Each driven wheel of a small toy vehicle needs a shaft that joins its last gear to the wheel. Distances run along the shaft from the gearbox's middle plane, positive toward the wheel.

- Bearings: two plain plastic bores, 2.12 mm diameter, from 3.0 to 4.5 mm on either side of the plane.
- Gear: plastic, from -2.9 to 2.9 mm, bore 1.96 mm, with a recess 2.7 mm across and 0.6 mm deep at each end. It is fitted from the inner end and must come to rest in its place. It has 0.1 mm of room at each side.
- Wheel: plastic, with a blind 1.96 mm bore from 4.7 to 9.5 mm.
- Load: 2.4 N across the shaft at 8.5 mm, or 9.3 N at 12.1 mm if a linkage on the wheel jams, and up to 14 mN m from gear to wheel, at 350 rpm.
- It meets floor dust and damp hands.
- Required: 200,000 a year.

Torque has to pass through two plastic press fits, and plastic relaxes. 14 mN m at a radius of 1 mm is 14 N round the surface, and a plain shaft would have only its 0.04 mm of press to hold that. So the shaft has straight knurls under the gear and under the wheel, from -2.2 to 2.0 mm and from 4.9 to 9.3 mm. They are 2.06 mm across their crests, with limits of 2.04 and 2.08 mm: the wheel's end has to pass through a 2.12 mm bearing, and the shaft stays smooth where it runs.

It is 2 mm across and 14 mm long, from the gearbox's inner face to the floor of the wheel's bore. The wheel load acts 4 mm outside the bearing: 2.4 x 4 / 0.785 = 12 MPa. The jam load acts 7.6 mm outside it: 9.3 x 7.6 / 0.785 = 90 MPa, which the steel still bears. Where the wheel's knurl begins, 7.2 mm from that load, the grooves leave a core 1.86 mm across: 9.3 x 7.2 / 0.634 = 106 MPa, which it bears too. Stainless 304 needs no plating against damp.

A collar 2.6 mm across, from 2.3 to 2.9 mm, fits the gear's recess. The gear is pressed up to it, so its position needs no gauge.

The shaft is cut from 2 mm wire and the collar is upset by cold heading. The knurls are rolled after that, so that their crests rise from the wire's own metal. Turning it from 2.6 mm bar would waste about 40% of the metal, on 200,000 pieces a year. Chamfers of 0.2 mm lead both ends into their bores.

The model, in CadQuery:

```python
"""Axle, knurled under the gear and under the wheel."""

import math

import cadquery as cq

GEARBOX_HALF = 4.5
GEAR_ROOM = 3.0
AXLE_D = 2
AXLE_L = 14
AXLE_CHAMFER = 0.2
AXLE_COLLAR_D, AXLE_COLLAR_L, GEAR_END = 2.6, 0.6, GEAR_ROOM - 0.1  # the gear is pressed up to the collar
KNURLS = [(-2.2, 2.0), (4.9, 9.3)]  # under the gear and under the wheel, clear of the bearings
KNURL_D, KNURL_GROOVES, KNURL_FLANK = 2.06, 20, 0.14  # across the crests, 2.04 to 2.08 to pass the bearing; number and flank of the grooves


def axle_profile():
    """Radius and height, from the inner end."""
    r, start, end, collar, seat = AXLE_D / 2, -GEARBOX_HALF, AXLE_L - GEARBOX_HALF, AXLE_COLLAR_D / 2, GEAR_END - AXLE_COLLAR_L
    return [(0, start), (r - AXLE_CHAMFER, start), (r, start + AXLE_CHAMFER), (r, seat), (collar, seat), (collar, GEAR_END), (r, GEAR_END), (r, end - AXLE_CHAMFER), (r - AXLE_CHAMFER, end), (0, end)]


profile = axle_profile()

body = cq.Workplane("XZ").polyline(profile).close().revolve(360, (0, 0), (0, 1))

# Straight knurls: the metal of the grooves stands in the crests
for start, end in KNURLS:
    plane = cq.Workplane("XY", origin=(0, 0, start))
    crests = plane.circle(KNURL_D / 2).extrude(end - start)
    grooves = (
        plane.polarArray(KNURL_D / 2, 0, 360, KNURL_GROOVES)
        .polygon(4, KNURL_FLANK * math.sqrt(2))
        .extrude(end - start)
    )
    body = body.union(crests).cut(grooves)

result = body
```
